Lower deck of a six-legged laboratory robot, three a year. Millimetres from the body's centre, x left, y rearward.
- Six hip servos, 32 wide, stand on it: axes (±60, ±120) facing outward at 45°, (±100, 0) facing sideways.
- Behind each axis: M2 threads in pairs 27 apart at 8, 16, 24, 32, and 16 apart at 35.8; a raised middle 20 wide, 3.7 deep, from 31 behind, with 1.5 corners there, to a round end 10 ahead.
- A fork turns ±90° round each axis, inside radius 21.
- Grommets for 1.5 to 1.6 sheet: 4.5 × 10 slots 43 behind each axis; a 12 hole at (−35, 58).
- M2.5 screws: (25.15, −17), (25.15, 34), (−24.6, −48.8), (±12.5, 94), (−10, 50), (−10, 62).
- Driver access Ø6.5: (±15, 13), (±15, 73), (±12, −25).
- Panel tabs 6 × 4: (±13, −96).
- Ties 2.5 wide: (±6.35, 78), (−17.5, 20.15), (−17.5, 32.85).
- Landing: 125 N in plane at one hip.

Over seventy holes in a thin, stiff sheet are everyday work for a circuit-board house. So I use 1.6 mm glass-epoxy, drilled and routed with no tooling, which also suits the grommets.

The outline is six lobes joined by bays of 42 mm radius, 279 × 230 mm overall. Each lobe is 38 mm wide, 3 mm more than the servo on each side. It ends 15 mm beyond the axis with 11 mm corners. Those corners reach 19.9 mm from the axis, so the fork passes with 1.1 mm to spare.

Each servo's raised middle drops into a window with 0.3 mm of play at the sides and behind, and 1.5 mm ahead. That places it roughly; the screws in their 2.2 mm holes then set it within 0.1 mm. With six M2 screws in a servo, 125 N is 21 N each, or 21 / (2 × 1.6) = 6.5 MPa on the hole's edge.

The panel slots are 9 × 4.3 mm, because their 1.5 mm corners must clear a square tab 6 mm wide.

The part in FreeCAD (millimetres):

```python
"""Bottom plate. z points up from its underside, which lies 17.6 below the body's centre."""

import math
import FreeCAD as App
import Part
from FreeCAD import Vector

CORNER_X, CORNER_Y, MIDDLE_X = 60, 120, 100  # hip axes
LEGS = {  # x, y and heading of each hip servo, counter-clockwise from the left front
    "LF": (CORNER_X, -CORNER_Y, -45), "LM": (MIDDLE_X, 0, 0), "LR": (CORNER_X, CORNER_Y, 45),
    "RR": (-CORNER_X, CORNER_Y, 135), "RM": (-MIDDLE_X, 0, 180), "RF": (-CORNER_X, -CORNER_Y, 225)}
CLEAR = {2: 2.2, 2.5: 2.7, 3: 3.4}  # clearance holes
ABS_T, PLATE_T = 4, 1.6
AX_RIDGE_W = 20
AX_RIDGE_TAIL = 31
AX_HOLES = [(-8 * k, side * 13.5) for k in (1, 2, 3, 4) for side in (1, -1)] + [(-35.8, 8), (-35.8, -8)]
LOBE_W, LOBE_TIP, LOBE_R, BAY_R = 38, 15, 11, 42
WINDOW_PLAY, WINDOW_CORNER, HORN_WINDOW_D = 0.3, 1.5, 23
LEAD_SLOT_X, LEAD_SLOT = -43, (4.5, 10)  # behind each hip servo
PANEL_Y = -96
PANEL_TAB_X = 13
PANEL_PLAY = 0.3
PANEL_SLOT = (9, ABS_T + PANEL_PLAY)
ACCESS_D = 6.5  # under each screw of computer and camera
CRADLE_X = 21.8
CRADLE_POST = (-24.6, -48.8)
XT60_PITCH = 7.2
XT60_EARS = (12.5, 94)
MAIN_HOLDER_Y = 56
MAIN_SCREW_X = -10
MAIN_SCREW_PITCH = 12
MAINS_GROMMET_AT = (-35, 58)
MAINS_HOLE = 12
TIE_SLOT = (4, 2)
SADDLES = [(0, 78, 90), (MAINS_GROMMET_AT[0] / 2, 26.5, 0)]  # x, y and heading of each pair of tie slots
HUB_X = 28.5
HUB_RIB_YS = (-17, 34)
POWER_D = 3.5
PC_Y = 43
PC_SCREWS = [(x, y) for x in (-15, 15) for y in (-30, 30)]  # M3 in the deck above, driven from below through this plate
CAMERA_Y = -25
CAMERA_SCREWS = [(-12, 0), (12, 0)]  # likewise


def placed(x, y, heading=0):
    return App.Placement(Vector(x, y, 0), App.Rotation(Vector(0, 0, 1), heading))


def lobe_place(leg):
    return placed(*LEGS[leg])


def fillet_polyline(corners, radius):
    """Open polyline with its right-angled corners rounded."""
    curves, start = [], corners[0]
    for before, corner, after in zip(corners, corners[1:], corners[2:]):
        u, v = (before - corner).normalize(), (after - corner).normalize()
        first, last = corner + u * radius, corner + v * radius
        middle = corner + (u + v) * (radius * (1 - math.sqrt(0.5)))
        curves += [Part.LineSegment(start, first), Part.Arc(first, middle, last)]
        start = last
    return curves + [Part.LineSegment(start, corners[-1])]


def prism(curves):
    wire = Part.Wire([curve.toShape() for curve in curves])
    return Part.Face(wire).extrude(Vector(0, 0, PLATE_T))


def plate_outline():
    """Six lobes, joined by bays of one radius."""
    off = LOBE_W / 2 + BAY_R
    side_x, end_y = CORNER_X - CORNER_Y + off * (1 + math.sqrt(2)), CORNER_Y - CORNER_X + off * math.sqrt(2)
    bays = [Vector(x, y, 0) for x, y in [
        (side_x, -off), (side_x, off), (0, end_y), (-side_x, off), (-side_x, -off), (0, -end_y)]]
    lobes = []
    for k, leg in enumerate(LEGS):
        place = lobe_place(leg)
        before, after = (place.inverse().multVec(bay).x for bay in (bays[k - 1], bays[k]))
        lobes.append([place.multVec(Vector(x, side * LOBE_W / 2, 0))
                      for x, side in ((before, -1), (LOBE_TIP, -1), (LOBE_TIP, 1), (after, 1))])
    curves = []
    for k, corners in enumerate(lobes):
        start, end, centre = lobes[k - 1][-1], corners[0], bays[k - 1]
        middle = centre + ((start + end) * 0.5 - centre).normalize() * BAY_R
        curves.append(Part.Arc(start, middle, end))
        curves += fillet_polyline(corners, LOBE_R)
    return curves


def servo_window():
    """Clears the hip servo's raised middle, with 1.5 to spare round its front end."""
    tail, half_w, r = -(AX_RIDGE_TAIL + WINDOW_PLAY), AX_RIDGE_W / 2 + WINDOW_PLAY, HORN_WINDOW_D / 2
    meet_x = -math.sqrt(r ** 2 - half_w ** 2)  # where the sides run into the round front end
    corners = [Vector(x, y, 0) for x, y in [(meet_x, half_w), (tail, half_w), (tail, -half_w), (meet_x, -half_w)]]
    return fillet_polyline(corners, WINDOW_CORNER) + [Part.Arc(corners[-1], Vector(r, 0, 0), corners[0])]


def rounded_slot(size, radius):
    w, h = size
    box = Part.makeBox(w, h, PLATE_T, Vector(-w / 2, -h / 2, 0))
    return box.makeFillet(radius, [e for e in box.Edges if e.BoundBox.ZLength > PLATE_T / 2])


def round_hole(at, d):
    return Part.makeCylinder(d / 2, PLATE_T, Vector(at[0], at[1], 0))


def body_plate(holes, slots=()):
    servo_cuts = [prism(servo_window())]
    servo_cuts += [round_hole(at, CLEAR[2]) for at in AX_HOLES]
    servo_cuts.append(rounded_slot(LEAD_SLOT, WINDOW_CORNER).translated(Vector(LEAD_SLOT_X, 0, 0)))
    cuts = [cut.transformed(lobe_place(leg).toMatrix()) for leg in LEGS for cut in servo_cuts]
    for place, size, radius in [(placed(side * PANEL_TAB_X, PANEL_Y), PANEL_SLOT, WINDOW_CORNER) for side in (1, -1)] + list(slots):
        cuts.append(rounded_slot(size, radius).transformed(place.toMatrix()))
    cuts += [round_hole(at, d) for at, d in holes]
    return prism(plate_outline()).cut(cuts)


DECK_SCREWS = [(x, PC_Y + y) for x, y in PC_SCREWS] + [(x, CAMERA_Y + y) for x, y in CAMERA_SCREWS]
CRADLE_SCREWS = [((CRADLE_X + HUB_X) / 2, y) for y in HUB_RIB_YS] + [CRADLE_POST]
SILL_SCREWS = [(side * XT60_EARS[0], XT60_EARS[1]) for side in (1, -1)]
HOLDER_SCREWS = [(MAIN_SCREW_X, MAIN_HOLDER_Y + side * MAIN_SCREW_PITCH / 2) for side in (1, -1)]
SADDLE_PLACES = [placed(x, y, heading) for x, y, heading in SADDLES]
PAIR_W = XT60_PITCH + POWER_D  # over the two leads that each tie holds under the plate
TIE_SLOTS = [placed(0, side * (PAIR_W + TIE_SLOT[1]) / 2) for side in (1, -1)]

holes = [(at, CLEAR[2.5]) for at in CRADLE_SCREWS + SILL_SCREWS + HOLDER_SCREWS] + [(at, ACCESS_D) for at in DECK_SCREWS] + [(MAINS_GROMMET_AT, MAINS_HOLE)]

result = body_plate(holes, [(place * slot, TIE_SLOT, 0.6) for place in SADDLE_PLACES for slot in TIE_SLOTS])
Part.show(result)
```
